A small air taxi draws fresh cabin air through its nose. This part leads it from holes in the nose skin to a blower on the floor.

Datum: the centre of the blower's inlet, on its flat top face; x across, z up.
- Blower inlet: 80 mm across, facing up; the top round it is flat out to 110 mm across.
- Four 32 mm holes in the skin at x = -57, -19, 19 and 57, z = 66.5.
- The skin's inner face is curved and lies about 185 mm ahead of the datum.
- A radar's flange stands at x = -123; keep clear of it.
- Air must not be drawn from inside the nose.
- Louvres outside the holes keep off most of the rain. A 12 mm bar between them lies across the middle of each hole.
- It carries only its own weight.
- 100 a year.

The duct has to meet a free-form skin at one end and a flat blower at the other. At 100 a year, printing it in nylon needs no tool and lets the front edge follow the skin, where it is glued.

It is a plain box, 160 mm wide and 90.5 mm high, open to the nose. The four holes span 146 mm and the inside is 157 mm wide, so all of them open into it. The inside section of 157 × 87.5 mm is over four times the holes' 3,200 mm², so the duct doesn't limit the flow. The louvres do: their bar covers the middle of each hole and leaves about 1,700 mm² open in all. A 90 mm opening in the floor clears the 80 mm inlet. Walls of 1.5 mm are enough for a part without load.

Water that gets past the louvres would run over a flat floor into the blower. So the opening has a rim 20 mm high and 1.5 mm thick; the 67.5 mm between rim and roof leave the air ample room.

Without a drain, water would gather until it ran over the rim. The designers of the nose skin and the louvre panel are asked for a 6 mm drain hole at x = 0, through both, which starts level with the duct's floor, at z = 1.5, and slopes down outward. The duct is open to the nose and needs no hole of its own, but its glue must be kept out of the drain. The blower's suction can hold water back there; up to the rim the floor takes over half a litre, which runs out when the blower stops.

If the floor lay dry on the blower, air from inside the nose would be drawn in through the joint. The ring between the 90 mm opening and the edge of the blower's flat top is 10 mm wide; it gets an unbroken bead of silicone sealant as the duct is set down.

The part in FreeCAD (millimetres):

```python
"""Air duct. It stands on the blower and is glued to the nose, round the holes behind the louvres.

It is drawn from the aircraft's origin: the brief's datum lies at (190, -1290, 775.5), and the nose is toward -y."""

import math
import FreeCAD as App
import Part
from FreeCAD import Vector

POD = [(586, -1000, -750, -550, 16, 2.4, 2.4), (596, -1305, -700, -215, 370, 3.4, 3.2), (640, -1430, -620, 30, 545, 4.8, 3.5),
       (760, -1470, -480, 295, 640, 5, 3.6), (920, -1490, -330, 540, 668, 5, 3.6), (1120, -1502, -230, 740, 685, 5, 3.6),
       (1380, -1338, -200, 910, 705, 5, 3.6), (1650, -1068, -200, 960, 695, 5, 3.6), (1830, -820, -200, 975, 680, 5, 3.6),
       (1905, -710, -200, 990, 662, 4.8, 3.6), (1935, -645, -130, 875, 630, 4.3, 3.6), (1952, -604, -50, 798, 614, 4, 3.4),
       (1980, -600, -50, 790, 610, 4, 3.4)]
RIDGE, RIDGE_W = 2.5, 400  # a faint ridge along the middle gives the halves their draft
SKIN = 5.8
BOND = 0.12
SKIN_TOLERANCE = 0.1
AIR_HOLES_X = (133, 171, 209, 247)
AIR_DUCT = 160
AIR_DUCT_TOP = 866
BLOWER_EYE = 90
DUCT_T = 1.5
DUCT_RIM = 20  # it keeps water on the floor out of the blower
FRAME = (40, 80)
KEEL_Z = 695
FLOOR_T = 2.5
FLOOR_Z = KEEL_Z + FRAME[1] / 2 + FLOOR_T
FLANGED_UNITS = {"Cabin blower": (120, 120, 38)}


def faired(rows, count, ease):
    """Rows on the cubic B-spline that the given rows control, closer together at its ends."""
    spans, out = len(rows) - 3, []
    knots = [0] * 3 + list(range(spans + 1)) + [spans] * 3
    for i in range(count):
        t = spans * (i / (count - 1) - ease * math.sin(2 * math.pi * i / (count - 1)))
        k = min(int(t), spans - 1)
        d = list(rows[k:k + 4])
        for r in (1, 2, 3):
            for j in range(3, r - 1, -1):
                a = (t - knots[k + j]) / (knots[k + j + 4 - r] - knots[k + j])
                d[j] = [p + (q - p) * a for p, q in zip(d[j - 1], d[j])]
        out.append(d[3])
    return out


def superellipse(c, s, n):
    return (abs(c) ** n + abs(s) ** n) ** (-1 / n)


def waterline(z, front, mid, rear, half, ahead, behind, count=56):
    ring = []
    for k in range(count):
        c, s = -math.sin(2 * math.pi * k / count), math.cos(2 * math.pi * k / count)
        n, long = (ahead, mid - front) if s < 0 else (behind, rear - mid)
        r = superellipse(c, s, n)
        ring.append(Vector(half * r * c, mid + long * r * s, z))
    return ring


def ridge(x):
    return math.tan(math.radians(RIDGE)) * max(0, RIDGE_W - abs(x)) ** 2 / (2 * RIDGE_W)


def normals(net, capped):
    """The outward normals of a skin. Its rings run upward; ring number capped is flat, the other ends are upright."""
    out, last = [], len(net) - 1
    for j, ring in enumerate(net):
        rises = [b - a if 0 < j < last else Vector(0, 0, 1) for a, b in zip(net[max(j - 1, 0)], net[min(j + 1, last)])]
        row = []
        for k, rise in enumerate(rises):
            if j == capped:
                n = Vector(0, 0, 1 if j else -1)
            else:
                n = (ring[(k + 1) % len(ring)] - ring[k - 1]).cross(rise)
                n.normalize()
            row.append(n)
        out.append(row)
    return out


def sunk(net, depth, capped):
    return [[p - n * depth for p, n in zip(*rows)] for rows in zip(net, normals(net, capped))]


def loop(ring):
    curve = Part.BSplineCurve()
    curve.interpolate(Points=ring, PeriodicFlag=True, Parameters=[float(k) for k in range(len(ring) + 1)])
    return Part.Wire([curve.toShape()])


def moulded(part, tolerance=SKIN_TOLERANCE):
    """Gives a free-form skin its modelling tolerance; at the kernel's 1e-7 mm, metres of loft can't be meshed."""
    part.fixTolerance(tolerance)
    return part


def pod_net():
    net = [waterline(*row) for row in faired(POD, 31, 0.12)]
    return [[p + n * ridge(p.x if j else 0) for p, n in zip(*rows)] for j, rows in enumerate(zip(net, normals(net, 0)))]


def pod_core(depth):
    """All that lies deeper than depth under the pod's skin."""
    return Part.makeLoft([loop(ring) for ring in sunk(pod_net(), depth, 0)], True, False, False, 8)


def span(x0, x1, y0, y1, z0, z1):
    return Part.makeBox(x1 - x0, y1 - y0, z1 - z0, Vector(x0, y0, z0))


ON_FLOOR = {"Cabin blower": Vector(sum(AIR_HOLES_X) / len(AIR_HOLES_X), -1290, FLOOR_Z)}

x, y, z = ON_FLOOR["Cabin blower"] + Vector(0, 0, FLANGED_UNITS["Cabin blower"][2])


def room(wall):
    return span(x - AIR_DUCT / 2 + wall, x + AIR_DUCT / 2 - wall, -1600, y + BLOWER_EYE / 2 + 10 - wall, z + wall, AIR_DUCT_TOP - wall)


rim = Part.makeCylinder(BLOWER_EYE / 2 + DUCT_T, DUCT_T + DUCT_RIM, Vector(x, y, z))
eye = Part.makeCylinder(BLOWER_EYE / 2, 1 + 2 * DUCT_T + DUCT_RIM, Vector(x, y, z - 1))
duct = room(0).cut(room(DUCT_T).cut(rim))
duct = duct.cut(eye)  # round it, silicone sealant closes the joint with the blower
duct = pod_core(SKIN + BOND).common(duct)

result = moulded(duct)
Part.show(result)
```
